- The quick-change face of a small robot arm. It stays on the last joint while grippers come and go.
- Datum: tool axis at the joint's output face; z outward.
- Joint: a 20 mm disc with an 8 mm centre recess and four M3 threads, 3.5 mm deep, on a 14 mm circle.
- Gripper: its plastic hood slips over the flange. Inside, the hood is 41.9 x 23.1 mm and 10.5 mm deep, centred at x −7. Its 2 mm walls have 3.4 mm holes at both x ends, at y ±6.5, z 6.5.
- Inside the hood sits the gripper's motor, from x −24 to 10 and from z 5 upward.
- A user must free the gripper from outside, without touching the joint's screws.
- Load: about 2 N m of bending and 2.3 N m of twist at peak.
- 200 a year, indoors, with repeated gripper changes.

The gripper's motor leaves 5 mm above the joint and little room at its ends, so the flange is a shallow U round it. Gripper changes wear threads, so these are in metal: 6061, milled from bar.

It measures 41.6 x 22.8 mm, 0.15 mm a side inside the hood, and the side screws close that gap. The web is 3.04 mm thick. A button head on it ends at 4.7 mm, just under the motor. An M3x6 screw then goes 3 mm into the joint's thread.

The ears are 3.4 mm thick and stand 0.4 mm from the motor's ends. Each has two M3 threads. An M3x5 screw passes the hood and holds in 2.85 mm of ear, so it never reaches the motor.

A reamed 7.94 mm hole on the tool axis takes a pressed plug that centres the flange in the disc. Bent across a diagonal, the worst case, two of the joint screws see 2,000 / 14 = 143 N each.

The part in build123d (millimetres):

```python
"""Tool flange. Here +y points outward: the joint's face is y = -5.25, and the tool axis stands at x = 7, z = 11.4. z runs against the brief's y."""

import math
from collections import namedtuple
from build123d import *

LEFT = (-1, 0, 0)
RIGHT = (1, 0, 0)
UP = (0, 0, 1)
PLUS_Y = (0, 1, 0)
SIDES = (-1, 1)
SHEET_T = 3.04
LEAD_IN = 0.4
PITCH = {2: 0.4, 2.5: 0.45, 3: 0.5, 4: 0.7, 6: 1}
CLEAR = {2: 2.4, 2.5: 2.9, 3: 3.4, 4: 4.5, 6: 6.6}
Servo = namedtuple("Servo", "length nose width height horn_d horn_h circle count horn_thread rows row_y thread boss sockets side_holes")
SMALL = Servo(42, 14, 28, 30, 20, 4, 14, 4, 3, (10, -12.5, -24), 10, 3, (5, 2.9), [((x, 0, z), out) for x, out in ((-28, LEFT), (14, RIGHT)) for z in (-11, -21)], [])
PILOT_TIGHT = 7.938
Channel = namedtuple("Channel", "width depth length gap web")
FLANGE, FLANGE_X = Channel(41.6, 10.5, 22.8, 34.8, SHEET_T), -7  # the tool flange, whose ears stand at the gripper servo's ends
FLANGE_SCREW = (6.5, 6.5)  # y and z from the brief's datum


def place(at, out=UP, x=None):
    return Location(Plane(origin=at, z_dir=out, x_dir=x))


def circle_points(diameter, count, start=0):
    return [(round(diameter / 2 * math.cos(a), 4), round(diameter / 2 * math.sin(a), 4)) for a in (math.radians(start + 360 * k / count) for k in range(count))]


def horn_points(servo):
    return circle_points(servo.circle, servo.count, 0 if servo.count == 6 else 180 / servo.count)


def outline(points, radius=0):
    """A polygon as a sketch; radius rounds all corners, or each by its own value."""
    radii = radius if isinstance(radius, (list, tuple)) else [radius] * len(points)
    with BuildSketch() as sketch:
        with BuildLine():
            Polyline(*points, close=True)
        make_face()
        for point, r in zip(points, radii):
            if r:
                fillet(sketch.vertices().sort_by_distance((*point, 0))[0], r)
    return sketch.sketch


def mirrored(half):
    """The points of a symmetric outline from those with x > 0."""
    return [*half, *[(-x, y) for x, y in reversed(half)]]


def prism(sketch, axis, low, high, mode=Mode.ADD):
    """Extrudes along X (a sketch in y, z), Y (x, z) or Z (x, y)."""
    plane, way = {"X": (Plane.YZ.offset(low), RIGHT), "Y": (Plane.XZ.offset(-low), PLUS_Y), "Z": (Plane.XY.offset(low), UP)}[axis]
    extrude(plane * sketch, amount=high - low, dir=way, mode=mode)


def turned(profile, mode=Mode.ADD):
    revolve(Plane.XZ * outline(profile), Axis.Z, mode=mode)


def block(x, y, z, mode=Mode.ADD):
    with Locations([tuple(sum(span) / 2 for span in (x, y, z))]):
        Box(*(abs(b - a) for a, b in (x, y, z)), mode=mode)


Holes = namedtuple("Holes", "points along d depth thread blind sink ream", defaults=(False, False, 0, False))


def drill_depth(holes):
    return holes.depth + (0 if not holes.blind else 3 * PITCH[holes.d] if holes.thread else 1 if holes.ream else 0)


def core_d(holes):
    return round(holes.d - PITCH[holes.d], 2) if holes.thread else round(holes.d - 0.2, 1) if holes.ream else round(holes.d, 2)


def drill(*groups):
    for holes in groups:
        r = holes.d / 2
        profile = [(0, 0), *([(holes.sink / 2, 0), (r, holes.sink / 2 - r)] if holes.sink else [(r, 0)]), (r, holes.depth)]
        if holes.blind:
            core, end = core_d(holes) / 2, drill_depth(holes)
            profile += [(core, holes.depth), (core, end)] * (core < r) + [(0, end + 0.6 * core)]
        else:
            profile += [(0, holes.depth)]
        with BuildPart(mode=Mode.PRIVATE) as tool:
            turned(profile)
        with Locations([place(p, holes.along) for p in holes.points]):
            add(tool.part, mode=Mode.SUBTRACT)


def pilot_hole(at, along, d=PILOT_TIGHT):
    return Holes([at], along, d, SHEET_T, ream=True)


def channel_sketch(sizes):
    return outline(mirrored([(sizes.width / 2, 0), (sizes.width / 2, sizes.length)]), 1)


FLANGE_POINTS = [(s * FLANGE_SCREW[0], FLANGE_SCREW[1]) for s in SIDES]
FLANGE_HOLES = [
    Holes([(x - FLANGE_X, -FLANGE.depth / 2, FLANGE.length / 2 + y) for x, y in horn_points(SMALL)], PLUS_Y, CLEAR[3], FLANGE.web),
    pilot_hole((-FLANGE_X, -FLANGE.depth / 2, FLANGE.length / 2), PLUS_Y),
    *[Holes([(s * FLANGE.width / 2, z - FLANGE.depth / 2, FLANGE.length / 2 + y) for y, z in FLANGE_POINTS], (-s, 0, 0), 3, (FLANGE.width - FLANGE.gap) / 2, thread=True) for s in SIDES],
]
sizes = FLANGE
holes = FLANGE_HOLES

with BuildPart() as part:
    prism(channel_sketch(sizes), "Y", -sizes.depth / 2, sizes.depth / 2)
    chamfer(part.faces().filter_by(Axis.Y).edges(), LEAD_IN)
    block((-sizes.gap / 2, sizes.gap / 2), (sizes.web - sizes.depth / 2, sizes.depth), (0, sizes.length), Mode.SUBTRACT)
    drill(*holes)

result = part.part
```
